Two thrust bearings sit on the 17 mm journal of an electric cylinder's rotor hub, and this part clamps their inner rings. The hub's M17 × 1 thread runs 6 mm beyond the bearings' rear face, to the hub's end, where another nut seats. The inner ring is about 24.5 mm across, with a seal just outside it that must not be touched. The part lies deep in a fixed 33 mm bore, so it has to be tightened from the rear, to 12 N m, with an ordinary tool. It holds 1,650 N of pull at 3,660 rpm, in either direction of turning. We need 1,000 annually.

A slotted ring nut would need a special spanner down a 33 mm bore. A hexagon 22 mm across flats takes a standard socket of 30 mm outside diameter, which leaves 1.5 mm all round. Its rim comes down over the seal, though, and nothing on the nut stops it. So the socket needs a plug inside that leaves 5 mm of its hexagon free: the plug meets the hub's end, and the rim stays 6 − 5 = 1 mm off the bearing.

The nut is 5 mm long, which leaves 1 mm to the other nut's seat. Both faces are chamfered at 30° down to a 22 mm circle, so the nut bears on the inner ring only and its corners stay off the seal. Less the ring's broken edge, the contact is π/4 × (22² − 18²) = 126 mm². Tightening gives about 12 / (0.2 × 0.017) = 3,500 N, well above the pull, or 28 MPa.

It is turned from C45 hexagon bar, which needs no milling. Seating face and thread are cut in one chucking, because a tilted face would bend the journal and upset the bearings. Because the torque reverses, the thread is locked with anaerobic compound. Blackening is enough protection inside the sealed housing.

The part in CadQuery (millimetres):

```python
"""Bearing locknut."""

import math
import cadquery as cq

THRUST_BEARING = (17, 40, 12)
LOCKNUT_AF, LOCKNUT_L = 22, 5  # a standard socket, 30 across, reaches it down the 33 mm bore; 12 N m


def crown(across, z, way):
    """What a 30 degree chamfer takes off a hexagon's corners at its face z; way points into the metal."""
    return (
        cq.Workplane("XZ")
        .polyline([
            (across / 2, z),
            (1.5 * across / 2, z),
            (1.5 * across / 2, z + way * across / 4 * math.tan(math.radians(30))),
        ])
        .close()
        .revolve(360, (0, 0, 0), (0, 1, 0))
    )


nut = (
    cq.Workplane("XY")
    .polygon(6, LOCKNUT_AF / math.cos(math.radians(30)))
    .extrude(LOCKNUT_L)
    .cut(crown(LOCKNUT_AF, 0, 1))
    .cut(crown(LOCKNUT_AF, LOCKNUT_L, -1))
    .faces(">Z")
    .workplane(origin=(0, 0, LOCKNUT_L))
    .hole(THRUST_BEARING[0])
)

result = nut
```
